Two crossmembers join the left and right track units of a small outdoor robot, and students will keep moving what is mounted on them. Measured from the robot's middle, each lies on four level rails, 20 mm wide, centred at 140 and 240 mm on both sides. M5 corner brackets hold it, with their screws 10 mm above the rails. On top it carries an electronics box at 60 mm each side; one of the two also carries tow supports between 100 and 250 mm, the other a camera at the middle. Underneath, a finger guard must hang from it between 152 and 228 mm each side. The worst load comes when one track unit hangs free while the other is held: 12 N m of bending in each crossmember. The robot may be 600 mm wide at most; we need two a year.

Nearly everything on this bar is held by M5 screws at places that may change, so I want threads anywhere along all four faces. Slotted 20 x 20 mm profile in 6063-T6 gives that without a drilled hole, and its height puts the slot's middle at the brackets' 10 mm. The lower slot also takes the guards, which slide in from the ends.

The section modulus is about 700 mm³, so 12 N m gives 12,000 / 700 = 17 MPa, far below yield. A solid bar would more than double the 175 mm² section and still need tapping.

The length is 500 mm, so the ends finish flush with the outer faces of the outer rails and add nothing to the width. The bar is sawn to length and its end edges are broken for the hands. With no holes it has no left, right, front or rear, and one piece serves both places.

CAD program (build123d, mm):

```python
"""Cross bar. Its length runs along z from one end at z = 0, so the robot's middle lies at z = 250."""

import functools
from build123d import *

PROFILE, PROFILE_R, CORE_D = 20, 1, 4.2
SLOT_W, SLOT_LIP, SLOT_ROOM, SLOT_DEEP, SLOT_FLOOR = 6.2, 1.6, 11.5, 6, 5.9
HALF = PROFILE / 2
SLOT_HALF = [(HALF, SLOT_W / 2), (HALF - SLOT_LIP, SLOT_W / 2), (HALF - SLOT_LIP, SLOT_ROOM / 2), (HALF - SLOT_DEEP + (SLOT_ROOM - SLOT_FLOOR) / 2, SLOT_ROOM / 2),
             (HALF - SLOT_DEEP, SLOT_FLOOR / 2)]
WIDTH = 500


@functools.cache
def profile_section():
    with BuildSketch() as section:
        RectangleRounded(PROFILE, PROFILE, PROFILE_R)
        with PolarLocations(0, 4):
            Polygon(*SLOT_HALF, *[(x, -y) for x, y in SLOT_HALF[::-1]], align=None, mode=Mode.SUBTRACT)
        Circle(CORE_D / 2, mode=Mode.SUBTRACT)
    return section.sketch


length = WIDTH

with BuildPart() as bar:
    extrude(profile_section(), amount=length)

result = bar.part
```
